In the first stage of a robot gearbox, an 18-tooth pinion (module 0.8, 20°, teeth from 59 to 65 mm behind the output face) drives three of these gears at a third of its speed, each 28.8 mm off its axis, with up to 12.7 N m on a gear in a shock. The gear slides onto a crank's external spline, 27 teeth of module 0.4 at 25°, with a profile shift of +0.5 module and 11.9 mm over the tips, between an 18.5 mm clip that ends at 59 mm and a circlip that starts at 63 mm and needs a space 19 mm wide. The plate that carries the cranks ends at 59.5 mm but has a 28 mm opening round the crank; all three gears must mesh with the pinion at once in whatever position they are slid on, lost motion counts, and 7,500 are needed a year.

A third of the speed on an 18-tooth pinion means 54 teeth, and the tip circle comes to 44.8 mm. The 27 spline spaces each lie under a tooth. Turning the gear by one space moves it by exactly two teeth, so it can't be fitted out of time.

The toothed rim is 5 mm wide, from 60 to 65 mm, and clears the plate by 0.5 mm. The hub starts at 59 mm, inside the plate's opening, and rests on the clip. At the rear a 21 mm recess takes the circlip, so nothing stands out behind the teeth.

The gear is 16MnCr5, turned, broached and hobbed on a splined arbor that times the teeth. The teeth are carburised. The spline is kept soft, quenched on a plug and honed to size, because distortion there would stop the gear sliding on, and extra play would add lost motion.

The model, in CadQuery:

```python
"""Spur gear."""

from math import acos, cos, degrees, pi, radians, sin, tan
import cadquery as cq

LENGTH = 65  # of the reducer; the input pinion belongs on the motor's shaft, and its shank stands out behind
MODULE = 0.8
GEAR_TEETH = 54
PRESSURE_ANGLE = 20
BACKLASH = 0.05  # off each wheel; with the splines' play, the motor's shaft may stand 0.07 off the axis
GEAR_D = MODULE * (GEAR_TEETH + 2)
SPLINE_TEETH = GEAR_TEETH // 2  # two gear teeth to each spline tooth: a gear is in time whichever way it slides on
SPLINE_MODULE = 0.4
SPLINE_SHIFT = 0.5
SPLINE_ANGLE = 25
GEAR_BORE_D, GEAR_SPLINE_D, GEAR_LEAD_IN = 10.5, 12.1, 0.5
GEAR_W, GEAR_EDGE, GEAR_RECESS_D, GEAR_FILLET = 5, 0.3, 21, 0.8
GEAR_Z0 = LENGTH - GEAR_W
HUB_D, HUB_Z0, HUB_Z1 = 23, 59, 63


def polar(radius, angle):
    return radius * cos(radians(angle)), radius * sin(radians(angle))


def flank(module, teeth, pressure_angle, thinning, shift, root_d, tip_d, count=5):
    """An involute flank from root to tip, as radii and angles from the middle of its tooth."""
    pitch_r, alpha = module * teeth / 2, radians(pressure_angle)
    base_r = pitch_r * cos(alpha)
    start = max(base_r, root_d / 2)
    radii = [start + (tip_d / 2 - start) * k / (count - 1) for k in range(count)]
    half = (module * (pi / 2 + 2 * shift * tan(alpha)) - thinning) / 2 / pitch_r + tan(alpha) - alpha
    return [(r, degrees(half - tan(acos(base_r / r)) + acos(base_r / r))) for r in radii]


def tooth_gap(module, teeth, pressure_angle, thinning, shift=0.0):
    """What the hob takes out of a blank beside the tooth on +X."""
    root_d, outer_d, step = module * (teeth + 2 * shift - 2.5), module * (teeth + 2 * shift + 2.2), 360 / teeth
    side = flank(module, teeth, pressure_angle, thinning, shift, root_d, outer_d)
    near = [polar(r, a) for r, a in side]
    far = [polar(r, step - a) for r, a in side]
    return (
        cq.Workplane("XY", origin=(0, 0, HUB_Z0))
        .spline(near)
        .threePointArc(polar(outer_d / 2, step / 2), far[-1])
        .spline(far[::-1])
        .threePointArc(polar(root_d / 2, step / 2), near[0])
        .close()
        .extrude(LENGTH - HUB_Z0)
    )


def broach_outline(module, teeth, pressure_angle, shift, bore_d, outer_d):
    """The corners of an internal spline; one space lies on +X."""
    side = flank(module, teeth, pressure_angle, 0, shift, bore_d, outer_d, count=5)
    space = [(r, -a) for r, a in side] + side[::-1]
    return [polar(r, a + 360 / teeth * k) for k in range(teeth) for r, a in space]


GEAR_SPLINE = broach_outline(SPLINE_MODULE, SPLINE_TEETH, SPLINE_ANGLE, SPLINE_SHIFT, GEAR_BORE_D, GEAR_SPLINE_D)

tip = GEAR_D / 2
blank = (
    cq.Workplane("XZ")
    .polyline([
        (GEAR_BORE_D / 2, HUB_Z0 + GEAR_LEAD_IN), (GEAR_BORE_D / 2 + GEAR_LEAD_IN, HUB_Z0), (HUB_D / 2, HUB_Z0),
        (HUB_D / 2 + GEAR_Z0 - HUB_Z0, GEAR_Z0), (tip - GEAR_EDGE, GEAR_Z0), (tip, GEAR_Z0 + GEAR_EDGE),
        (tip, LENGTH - GEAR_EDGE), (tip - GEAR_EDGE, LENGTH), (GEAR_BORE_D / 2, LENGTH),
    ])
    .close()
    .revolve(360, (0, 0, 0), (0, 1, 0))
)
recess = (
    cq.Workplane("XY", origin=(0, 0, HUB_Z1))
    .circle(GEAR_RECESS_D / 2)
    .extrude(LENGTH - HUB_Z1)
    .faces("<Z")
    .edges()
    .fillet(GEAR_FILLET)
)

# every spline space lies under a tooth
broach = cq.Workplane("XY", origin=(0, 0, HUB_Z0)).polyline(GEAR_SPLINE).close().extrude(LENGTH - HUB_Z0)
gap = tooth_gap(MODULE, GEAR_TEETH, PRESSURE_ANGLE, BACKLASH).val()
gaps = cq.Workplane("XY").polarArray(0, 0, 360, GEAR_TEETH).eachpoint(lambda loc: gap.moved(loc))

result = blank.cut(recess).cut(broach).cut(gaps)
```
